The base joint of a robot is driven by a motor beside it and a hollow reducer in its middle, and this gear links the two. It mates with a pinion of 32 teeth, module 2.5, 22 mm wide, 170 mm from the joint's axis, and must slow it 3.25 to 1. It sits on the reducer's hollow input, a collar of 83.98 mm that stands 8 mm above a face with six M6 threads on a 100 mm circle, and cables pass through the middle. The housing round it is bored to 270 mm, and there are 28 mm of height. The motor's peak puts 156 N m into the gear, which turns at up to 1,100 rpm in both directions, in oil. Play in the mesh shows at the arm's end. We build 1,500 robots a year, with one each.

The ratio and the centre distance fix 104 teeth of module 2.5, which is 265 mm over the tips and clears the housing by 2.5 mm. At the peak the teeth carry 156 / 0.13 = 1,200 N on a 20 mm face. That is light, but the gear reverses all its life, so it is 16MnCr5, case-hardened for wear.

A ring this large grows in hardening, and its flanks are not ground afterwards, to save that operation. The teeth are therefore hobbed 0.13 mm thin, for 0.18 mm of play with the pinion. Growth and run-out together can take up to 0.16 mm of it without jamming.

The bore is ground to 84 mm to centre the gear on the collar. Six screw heads are sunk 8 mm, flush inside the width. Twelve 25 mm holes on a 180 mm circle let oil through and take out weight.

CAD program (build123d, mm):

```python
"""Centre gear."""

from math import acos, cos, degrees, pi, radians, sin, tan
from types import SimpleNamespace as Sizes
from build123d import *

LEAD_IN = 0.5
CLEAR = {3: 3.4, 4: 4.5, 5: 5.5, 6: 6.6, 8: 9, 10: 11, 12: 13, 16: 17.5}
SPOT = {4: 8, 5: 10, 6: 11, 8: 14, 10: 17, 12: 20, 16: 32}
UP = (0, 0, 1)
LEFT = (0, 1, 0)
FRONT = (1, 0, 0)
CENTRE_GEAR = Sizes(m=2.5, teeth=104, shift=0, width=20)
PINION_4, FIRST_WHEEL = Sizes(m=1, teeth=14, shift=0.3, width=11), Sizes(m=1, teeth=112, shift=-0.3, width=10)
LAY_PINION, WHEEL_4 = Sizes(m=1.5, teeth=14, shift=0.3, width=25), Sizes(m=1.5, teeth=90, shift=-0.3, width=22)
WHEEL_5 = Sizes(m=1.5, teeth=80, shift=0, width=10)
THINNING = 0.02  # of each tooth, in modules
BACKLASH_4 = 0.08  # for the robot's fourth joint, whose gears are not cut here: it runs on fixed centres with unground flanks, and 0.1 of run-out takes 0.073 of this
BACKLASH_1, BACKLASH_5 = 0.18, 0.1  # centre gear and wheel 5 grow in hardening and stay unground, so they are hobbed thinner


def seat(way, x=0, y=0, z=0):
    """A work plane at a point, facing one of the six ways."""
    return Plane((x, y, z), x_dir=LEFT if way[0] else FRONT, z_dir=way)


def polar(r, angle, centre=(0, 0)):
    return centre[0] + r * cos(radians(angle)), centre[1] + r * sin(radians(angle))


def ring(pcd, count, first=0):
    return [polar(pcd / 2, first + 360 * k / count) for k in range(count)]


def oblong(u0, u1, v0, v1, r):
    return [(u0, v0, r), (u1, v0, r), (u1, v1, r), (u0, v1, r)]


def corner_arcs(corners):
    """Start, middle and end of the arc at each corner (u, v, radius) of a closed outline."""
    points = [Vector(c[0], c[1]) for c in corners]
    for k, (corner, p) in enumerate(zip(corners, points)):
        r = corner[2] if len(corner) > 2 else 0
        a, b = (points[k - 1] - p).normalized(), (points[(k + 1) % len(points)] - p).normalized()
        half = radians(a.get_angle(b)) / 2
        yield (p + a * r / tan(half), p + (a + b).normalized() * (r / sin(half) - r), p + b * r / tan(half)) if r else (p, None, p)


def outline(corners):
    """The face inside corners (u, v, radius)."""
    arcs, edges = list(corner_arcs(corners)), []
    for (start, middle, end), following in zip(arcs, arcs[1:] + arcs[:1]):
        if middle is not None:
            edges.append(Edge.make_three_point_arc(start, middle, end))
        if (following[0] - end).length > 1e-6:
            edges.append(Edge.make_line(end, following[0]))
    face = Face(Wire(edges))
    return face if face.normal_at().Z > 0 else outline(corners[::-1])


def revolved(plane, corners, mode=Mode.ADD, at=(0, 0)):
    """Corners (radius, height, corner radius) turned about the plane's normal."""
    origin = plane.from_local_coords(at)
    return revolve(Plane(origin, x_dir=plane.x_dir, z_dir=-plane.y_dir) * outline(corners), Axis(origin, plane.z_dir), mode=mode)


def steps(z, *runs, inside=False):
    """Points (radius, z) along diameters given as (diameter, up to z), with a lead-in on each edge."""
    points, sign = [], -1 if inside else 1
    for k, (d, end) in enumerate(runs):
        drops = [sign * (d - runs[n][0]) / 2 if 0 <= n < len(runs) else 9 for n in (k - 1, k + 1)]
        a, b = (min(LEAD_IN, 0.6 * drop) if drop > 0 and d else 0 for drop in drops)
        points += [(d / 2 - sign * a, z)] * bool(a) + [(d / 2, z + a), (d / 2, end - b)] + [(d / 2 - sign * b, end)] * bool(b)
        z = end
    return points


def sink(plane, points, corners):
    """Takes a turned form away at each point."""
    form = revolved(Plane.XY, corners, Mode.PRIVATE).solid()
    add([plane.location * Pos(*at) * form for at in points], mode=Mode.SUBTRACT)


FEATURES = []


def feature(kind, name, plane=Plane.XY, **sizes):
    FEATURES.append(Sizes(kind=kind, name=name, plane=plane, **sizes))


def drill_point(d):
    return d / 2 * tan(radians(20))


def drilled(name, plane, points, d, depth, above=0, reamed=False):
    pilot = d - reamed * (0.2 if d <= 13 else 0.5)
    feature("ream" if reamed else "drill", name, plane, points=points, d=d, depth=depth, above=above, pilot=pilot)
    rest = [(pilot / 2, -depth - 1), (pilot / 2, -depth)] if reamed else []
    sink(plane, points, [(0, -depth - reamed - drill_point(pilot)), *rest, (d / 2, -depth), (d / 2, above), (0, above)])


def spotted(name, plane, points, d, above):
    """Flat seats for screw heads, down to the plane."""
    feature("spot", name, plane, points=points, d=d, above=above)
    sink(plane, points, oblong(0, d / 2, 0, above, 0))


def turned(outer, inner=()):
    """A body turned from bar about z; both profiles run upward."""
    feature("turn", "turned body", outer=outer, inner=inner)
    revolved(Plane.XY, [*outer, *(inner[::-1] or [(0, outer[-1][1]), (0, outer[0][1])])])


def thinning(gear):
    if gear in (CENTRE_GEAR, WHEEL_5):
        return (BACKLASH_1 if gear == CENTRE_GEAR else BACKLASH_5) / gear.m - THINNING
    return BACKLASH_4 / 2 / gear.m if gear in (PINION_4, FIRST_WHEEL, LAY_PINION, WHEEL_4) else THINNING


def half_tooth(m, teeth, shift, r, thin=THINNING):
    """Half the angle, in degrees, that a 20 degree involute tooth takes at radius r."""
    pressure = radians(20)
    at = acos(min(m * teeth / 2 * cos(pressure) / r, 1))
    return degrees((pi / 2 + 2 * shift * tan(pressure) - thin) / teeth + tan(pressure) - pressure - tan(at) + at)


def tip_d(gear):
    return gear.m * (gear.teeth + 2 + 2 * gear.shift)


def hobbed(gear, z):
    """Spur teeth from z upward, with a tooth on +x."""
    feature("teeth", "spur teeth", gear=gear, z0=z, z1=z + gear.width)
    tip = tip_d(gear) / 2 + 0.1
    root = tip_d(gear) / 2 - 2.25 * gear.m
    foot = max(root, gear.m * gear.teeth / 2 * cos(radians(20)))
    flank = [(r, 180 / gear.teeth - half_tooth(gear.m, gear.teeth, gear.shift, r, thinning(gear))) for r in (foot, (foot + tip) / 2, tip)]
    with BuildSketch(Plane.XY.offset(z - 0.01)) as gap:
        with BuildLine():
            for side in (-1, 1):
                ThreePointArc(*(polar(r, side * a) for r, a in flank))
                if foot > root:
                    Line(polar(root, side * flank[0][1]), polar(foot, side * flank[0][1]))
            Line(polar(root, -flank[0][1]), polar(root, flank[0][1]))
            Line(polar(tip, -flank[2][1]), polar(tip + 0.3, -flank[2][1]))
            Polyline(polar(tip + 0.3, -flank[2][1]), polar(tip + 0.3, flank[2][1]), polar(tip, flank[2][1]))
        make_face()
    all_round(extrude(gap.sketch, gear.width + 0.02, dir=UP, mode=Mode.PRIVATE), gear.teeth)


def all_round(gap, teeth):
    with PolarLocations(0, teeth, 180 / teeth):
        add(gap.solid(), mode=Mode.SUBTRACT)


CENTRE_GEAR_SCREWS = ring(100, 6)

with BuildPart() as gear:
    turned(steps(0, (tip_d(CENTRE_GEAR), CENTRE_GEAR.width)), steps(0, (84, CENTRE_GEAR.width), inside=True))
    spotted("screw heads", seat(UP, z=12), CENTRE_GEAR_SCREWS, SPOT[6], CENTRE_GEAR.width - 12)
    drilled("screws to the reducer", seat(UP, z=12), CENTRE_GEAR_SCREWS, CLEAR[6], 13)
    drilled("oil holes", seat(UP, z=CENTRE_GEAR.width), ring(180, 12), 25, CENTRE_GEAR.width + 1)
    hobbed(CENTRE_GEAR, 0)

result = gear.part
```
